A small robot's head turns on a hollow spindle. This part holds the spindle's bearings on the deck and keeps spills out of them. Heights are from the deck's top, on the turning axis.

- Deck: 5 mm thick, with a 45.4 mm hole and three M4 threads on a 74 mm circle. Midway between the threads, three 5.5 mm holes leave room for the tips of the tray's screws.
- Two bearings, 25 x 37 x 7 mm, with a spacer between: a stack from 9 mm below to 20 mm above.
- A 50 mm gear turns from 12 mm below downward.
- A tray with a 3 mm floor lies 6 mm up, on a rubber gasket that is squeezed to 1 mm. It has a 46 mm hole, and three M4 screws come down through it on the same 74 mm circle, midway between the deck's threads.
- Water may stand 10 mm deep in the tray.
- Side push: 60 N, 92 mm up.
- Yearly need: 50.

One turned piece of 6061-T6 serves as bearing seat, tray seat and standpipe.

The 45 mm barrel passes both the deck's and the tray's holes. It ends 20 mm up, which is 11 mm above the tray's floor, so 10 mm of water stays out. Its 37 mm bore is open at the top, and both bearings and their spacer go in from there onto a 1.5 mm lip with a 34 mm hole. The wall is 4 mm. The lower end stays 1.5 mm above the gear.

The bearings' middles are 22 mm apart. The side push loads the upper one with 60 × 97.5 / 22 = 266 N, which is little for this size.

An 88 mm flange, 5 mm thick, rests on the deck and carries the gasket. Its three screws to the deck are countersunk, so the gasket lies flat. Three M4 threads between them take the tray.

The part in build123d (millimetres):

```python
"""Neck housing. z = 0 is the middle of the head, 92 mm above the deck's top; z points up."""

import math
from build123d import *

HEAD_Z = 134
TRAY_FLOOR = 48
PLATE = 5
DECK_Z = 37
NECK_DECK = DECK_Z - HEAD_Z  # underside of the deck
NECK_LOW, NECK_HIGH, NECK_FLANGE_D, NECK_PCD = -101, -72, 90, 74
CLEAR = {2.2: 2.5, 2.5: 2.9, 2.9: 3.3, 3: 3.4, 4: 4.5, 5: 5.5, 6: 6.6}  # clearance holes
TIGHT = 0.01  # of a ball bearing on its shaft and in its housing
HANGING = (Align.CENTER, Align.CENTER, Align.MAX)


def sin(degrees):
    return math.sin(math.radians(degrees))


def cos(degrees):
    return math.cos(math.radians(degrees))


def ring_of(pcd, count, z=0.0, start=45):
    return [Pos(pcd / 2 * cos(start + 360 * k / count), pcd / 2 * sin(start + 360 * k / count), z) for k in range(count)]


def turned(profile):
    """A body of revolution about z. Corners are (r, z); (r, z, radius) is reached by an arc."""
    with BuildPart() as body:
        with BuildSketch(Plane.XZ):
            with BuildLine():
                for a, b in zip(profile, profile[1:] + profile[:1]):
                    if len(b) > 2:
                        RadiusArc(a[:2], b[:2], b[2])
                    else:
                        Line(a[:2], b)
            make_face()
        revolve(axis=Axis.Z)
    return body.part


def bore(places, d, depth):
    """Plain holes, down from each place, in the part that is being built."""
    with Locations(*places):
        Cylinder(d / 2, depth, align=HANGING, mode=Mode.SUBTRACT)


def countersink(places, d, depth):
    """Holes for ISO 10642 screws."""
    head, hole = 1.12 * d, CLEAR[d] / 2
    with Locations(*places):
        add(turned([(0, 2), (0, -depth), (hole, -depth), (hole, hole - head), (head, 0), (head, 2)]), mode=Mode.SUBTRACT)


NECK_SCREWS, TRAY_SCREWS = ring_of(NECK_PCD, 3, start=30), ring_of(NECK_PCD, 3, start=90)
NECK_GASKET_SEAT = 1
NECK_HOUSING_D = 45
LEAD = 0.5
DECK_TOP, TRAY_SEAT = NECK_DECK + PLATE, TRAY_FLOOR - NECK_GASKET_SEAT - HEAD_Z
NECK_SEAT = (37 - TIGHT) / 2  # 37 K7 for two 6805 bearings
NECK_PROFILE = [(17, NECK_LOW - 1.5), (NECK_HOUSING_D / 2 - LEAD, NECK_LOW - 1.5), (NECK_HOUSING_D / 2, NECK_LOW - 1), (NECK_HOUSING_D / 2, DECK_TOP), (NECK_FLANGE_D / 2 - 1, DECK_TOP),
                (NECK_FLANGE_D / 2 - 1, TRAY_SEAT), (NECK_HOUSING_D / 2, TRAY_SEAT), (NECK_HOUSING_D / 2, NECK_HIGH),
                (NECK_SEAT + LEAD, NECK_HIGH), (NECK_SEAT, NECK_HIGH - LEAD), (NECK_SEAT, NECK_LOW), (17, NECK_LOW)]

with BuildPart() as housing:
    add(turned(NECK_PROFILE))
    countersink([p * Pos(0, 0, TRAY_SEAT) for p in NECK_SCREWS], 4, PLATE + 1)
    bore([p * Pos(0, 0, TRAY_SEAT) for p in TRAY_SCREWS], 4, PLATE)

result = housing.part
```
